This shaft joins a strap gripper outside a tool's wall to the lever that opens it inside. Distances run from the outer face of the strap-side bush. Both bushes have 12 mm bores and lie 0 to 11.5 mm and 41 to 48 mm inward; they close by 0.04 mm when pressed in. The gripper's leg has a 10 mm bore and sits 0.2 to 24 mm outward, pinned across by a 4 mm pin at 9 mm. The lever has a 12 mm bore and is pinned the same way 33.8 mm inward, with its pin turned 145.5 degrees from the leg's, anticlockwise as seen from the strap side. Each strap loads the leg once with up to 5.4 kN, normally 7 mm outside the bush, and 12 mm with the strap badly laid. The shaft only rocks, through less than 50 degrees, in oil. Output is 3,000 a year, each for 250,000 straps.

Bending just outside the bush decides this part. On the 9.95 mm seat, 5.4 kN at 7 mm gives 5,400 x 7 / 97 = 390 MPa, and 670 MPa at 12 mm, once for every strap. A sharp shoulder there would multiply that.

The 11.91 mm journal therefore runs down to the seat in a 3 mm radius. The radius lies inside the bush and costs it about 2 mm of bearing length; 9.5 mm remains. With no shoulder, the cross pin alone places the leg.

The shaft is turned from 42CrMo4, drilled for both pins, hardened and ground, with blend and seat in one profile. The journal's diameter allows for the bush closing and leaves 0.05 mm of play.

The 4 mm pin hole in the seat is the other weak place and has little margin. The shaft is 72.5 mm long, flush with the leg outside and 0.5 mm proud of the inner bush, with both ends chamfered.

The model, in FreeCAD:

```python
"""Gripper shaft, along z, which points outward. The outer face of the strap-side bush is at z = 25; each y below is -z."""

from math import asin, cos, radians, sin, sqrt
import FreeCAD as App
import Part
from FreeCAD import Vector


def polar(r, angle):
    return r * cos(radians(angle)), r * sin(radians(angle))


PLAY, JOURNAL = 0.05, 0.09  # on a diameter: running fit; the same in a bush, which closes by 0.04 as it is pressed in
SHAFT_D, SHAFT_END_D, SHAFT_FAR = 12, 10, 23.5
SHAFT_BLEND = 3  # the journal runs down to the leg's seat in this radius, inside the strap-side bush
LEG_Y = (-49, -25.2)
LEG_PIN_Y, CROSS_PIN = -34, (4, 18)  # spring pins through leg and lever
LEVER_ANGLE = 55.5
LEVER_PIN_Y = 8.8


def cross_hole(y, angle):
    return [
        Part.makeCylinder(CROSS_PIN[0] / 2, 20, Vector(0, 0, -y), Vector(*polar(1, side), 0))
        for side in (angle, angle + 180)
    ]


r, end = (SHAFT_D - JOURNAL) / 2, (SHAFT_END_D - PLAY) / 2
near, seat = -LEG_Y[0], -LEG_Y[1]
run = sqrt(SHAFT_BLEND ** 2 - (SHAFT_BLEND - (r - end)) ** 2)
half = asin(run / SHAFT_BLEND) / 2  # half the angle of the blend, which is tangent to the seat
blend_mid = Vector(end + SHAFT_BLEND * (1 - cos(half)), 0, seat - SHAFT_BLEND * sin(half))

journal = Part.makePolygon([
    Vector(0, 0, -SHAFT_FAR),
    Vector(r - 0.5, 0, -SHAFT_FAR),
    Vector(r, 0, 0.5 - SHAFT_FAR),
    Vector(r, 0, seat - run),
])
blend = Part.Arc(Vector(r, 0, seat - run), blend_mid, Vector(end, 0, seat)).toShape()
leg_seat = Part.makePolygon([
    Vector(end, 0, seat),
    Vector(end, 0, near - 0.5),
    Vector(end - 0.5, 0, near),
    Vector(0, 0, near),
    Vector(0, 0, -SHAFT_FAR),
])
profile = Part.Wire(journal.Edges + [blend] + leg_seat.Edges)

shaft = Part.Face(profile).revolve(Vector(0, 0, 0), Vector(0, 0, 1), 360)
for hole in cross_hole(LEG_PIN_Y, 0) + cross_hole(LEVER_PIN_Y, LEVER_ANGLE + 90):
    shaft = shaft.cut(hole)

result = shaft
Part.show(result)
```
